Two upright side plates form a coupler that stays on an excavator's arm and carries a mast-gripping head; forty plates a year are needed. In side view, y forward and z up from one origin, the arm's 80 mm pins pass at (-1130, 90) and (-1107, -395), and must not turn in the plates. The head has two 70 mm cross pins at (-917, 310) and (-917, -310): it is hung on by the upper one from above, then swings in from the front until the lower one is home. A latch between the plates, bolted to the front cross plate, then keeps it there. At worst the upper pin pulls forward with 160 kN and carries 56 kN of weight, and the lower pushes back as hard, shared by both plates. Cross plates meet the inner face at y -843 to -818, z -250 to 190, and under z = 365 at y -1068 to -958. The head's back stands at y = -771, but two lugs on it, at z 29 to 54 and -54 to -29, reach back to y = -810 in front of the plates. Work is outdoors.

The plate has to be a hook at the top and an open mouth below, so I cut it from 38.1 mm S355 by plasma. The hook's seat has a 35.5 mm radius, half a millimetre round the pin. Its front horn is 65.5 mm wide: 80 kN on a 35.5 mm lever over 38.1 × 65.5² / 6 gives about 100 MPa at most.

The mouth's roof rises 22 mm toward the front to lead the lower pin in, and its seat is 2 mm taller than round, which takes up error in the pins' spacing. The pin bears on the back of it at 80,000 / (70 × 38.1) = 30 MPa.

Both 80 mm holes are bored in line with the other cheek after welding. The seats of hook and mouth are cut 3 mm small and milled to size at the same setting, since plasma can leave a cut through 38.1 mm plate a millimetre out, and the pins have only half a millimetre round them. From the rear edge an M16 thread runs in mid-thickness to each hole, for a set screw that stops the pin turning. Four 6.6 mm holes hold the plate for rough boring before it is welded. There are also two 44 × 20 mm slots.

The part in OpenSCAD (millimetres):

```openscad
// Coupler cheek, drawn flat from the brief's origin: x here is the brief's y,
// y is its z, and the thickness runs along z. The head's upper pin hangs in the
// hook; its lower pin swings into the mouth and bears on the back of it.

$fn = 180;

T38 = 38.1;
HITCH_Y = -917;
HITCH_Z = 310;
HITCH_D = 70;
CHEEK_FRONT = -816;
CHEEK_TOP = 365;
DIPPER_PINS = [[-1130, 90], [-1107, -395]];
DIPPER_D = 80;
DIPPER_LOCK_L = 60;
CHEEK_SLOT = [44, 20];
CHEEK_SLOTS = [[-1008, -8], [-1008, -96]];
HITCH_PLAY = 0.5;
TOOLING_D = 6.6;
TOOLING_HOLES = [[-900, 180], [-900, -180], [-1199, 60], [-1197, -110]];  // the holes hold a cheek for rough boring before it is welded
eps = 0.1;

function xy(c) = [c[0], c[1]];
function unit(v) = v / norm(v);

// The points that round corner p by r, between the directions a and b of its sides.
function rounded(p, a, b, r) =
    let (half = acos(a * b) / 2,
         centre = p + unit(a + b) * r / sin(half),
         start = p + a * r / tan(half) - centre,
         from = atan2(start[1], start[0]),
         sweep = (180 - 2 * half) * sign(cross(b, a)),
         steps = ceil($fn * abs(sweep) / 360))
    [for (i = [0:steps]) centre + r * [cos(from + sweep * i / steps), sin(from + sweep * i / steps)]];

// A polygon through [x, y]; a third number rounds that corner.
module outline(corners) {
    n = len(corners);
    polygon([
        for (k = [0:n - 1])
            let (c = corners[k],
                 p = xy(c),
                 a = unit(xy(corners[(k + n - 1) % n]) - p),
                 b = unit(xy(corners[(k + 1) % n]) - p))
            each len(c) > 2 ? rounded(p, a, b, c[2]) : [p]
    ]);
}

// A slot along x, by its overall length and width.
module slot(length, width) {
    hull()
        for (side = [-1, 1])
            translate([side * (length - width) / 2, 0])
                circle(d = width);
}

upper = DIPPER_PINS[0][1];
lower = DIPPER_PINS[1];
seat = HITCH_D / 2 + HITCH_PLAY;

mouth = [
    [HITCH_Y + 10, -385, 12],
    [HITCH_Y + 10, -HITCH_Z - seat - 2],
    [HITCH_Y, -HITCH_Z - seat - 2],
    [HITCH_Y, seat - HITCH_Z],
    [CHEEK_FRONT, seat + 22 - HITCH_Z, 12]
];
hook = [
    [CHEEK_FRONT, 350, 35],
    [HITCH_Y + seat, 350, 12],
    [HITCH_Y + seat, HITCH_Z],
    [HITCH_Y - seat, HITCH_Z],
    [HITCH_Y - seat, CHEEK_TOP, 8]
];
back = [
    [-1090, CHEEK_TOP, 10],
    [-1172, 205, 40],
    [-1222, upper + 50, 70],
    [-1212, -150, 200],
    [lower[0] - 85, lower[1] - 88, 84],
    [lower[0] + 50, lower[1] - 84, 80],
    [-985, -402, 15]
];

module profile() {
    difference() {
        outline(concat(back, mouth, hook));
        translate([HITCH_Y, HITCH_Z])
            circle(seat);
        translate([HITCH_Y, -HITCH_Z - 1])
            rotate(90)
                slot(2 + 2 * seat, 2 * seat);
        for (p = DIPPER_PINS)
            translate(p)
                circle(d = DIPPER_D);
        for (p = TOOLING_HOLES)
            translate(p)
                circle(d = TOOLING_D);
        for (p = CHEEK_SLOTS)
            translate(p)
                slot(CHEEK_SLOT[0], CHEEK_SLOT[1]);
    }
}

module cheek() {
    difference() {
        linear_extrude(T38)
            profile();
        for (p = DIPPER_PINS)
            translate([p[0], p[1], T38 / 2])
                rotate([0, -90, 0])
                    cylinder(r = 8, h = DIPPER_D / 2 + DIPPER_LOCK_L + eps);
    }
}

cheek();
```
